- Closes the end of a skid's runner and leads it into a roller conveyor.
- The runner is a rectangular steel tube, 50 mm wide, 100 high, 4 mm wall, with 6 mm outer corner radii.
- Skids arrive at 0.76 m/s and up to 20 mm out of line. The rollers' lane has 5 mm of play a side and their coned rims catch another 11 mm; the cap must make up the rest.
- It may also meet a roller a few millimetres too high.
- Nothing may stand out beyond the tube's outline, and the cap may project 40 mm at most.
- It is knocked at every handover, in a body shop.
- 80 a year.

Play and rims cover 16 of the 20 mm, so the nose has to find at least 4 mm a side. A solid block of S235 takes the knocks without denting and welds to the tube; a folded sheet nose would dent.

The cap is 25 mm long. The first 9 mm follow the tube's outline, 50 × 100 with 6 mm corners, which keeps the slopes clear of the seam. The other 16 mm taper at 30 degrees, which takes 16 × tan 30° = 9 mm off each side. The total lead-in becomes 5 + 11 + 9 = 25 mm.

The taper runs all round, so the lower edge also climbs a roller that stands slightly high, and the cap fits either end of either runner. Milling from bar suits 80 pieces a year.

The part in FreeCAD (millimetres):

```python
"""Runner cap. A nose, flush with the runner."""

import math

import FreeCAD as App
import Part
from FreeCAD import Vector

RUNNER_W = 50
RUNNER_H = 100
SKID_WALL = 4
NOSE_T, NOSE_TAPER, NOSE_ANGLE = 25, 16, 30  # the runners' caps taper all round


def corner_radius(wall):
    return 1.5 * wall  # EN 10210 hollow sections


def nose_profile(width):
    """Half widths and heights round the nose, seen from one side."""
    half = width / 2
    top = half - NOSE_TAPER * math.tan(math.radians(NOSE_ANGLE))
    shoulder = NOSE_T - NOSE_TAPER
    return [(-half, 0), (half, 0), (half, shoulder),
            (top, NOSE_T), (-top, NOSE_T), (-half, shoulder), (-half, 0)]


# the runner's outline, with its rounded corners
cap = Part.makeBox(RUNNER_W, RUNNER_H, NOSE_T, Vector(-RUNNER_W / 2, -RUNNER_H / 2, 0))
corners = [e for e in cap.Edges if e.BoundBox.ZLength > NOSE_T / 2]
cap = cap.makeFillet(corner_radius(SKID_WALL), corners)

# the taper across the width, then across the height
across_w = Part.Face(Part.makePolygon(
    [Vector(x, -RUNNER_H / 2, z) for x, z in nose_profile(RUNNER_W)]
)).extrude(Vector(0, RUNNER_H, 0))
across_h = Part.Face(Part.makePolygon(
    [Vector(-RUNNER_W / 2, y, z) for y, z in nose_profile(RUNNER_H)]
)).extrude(Vector(RUNNER_W, 0, 0))
cap = cap.common(across_w).common(across_h).removeSplitter()

result = cap
Part.show(result)
```
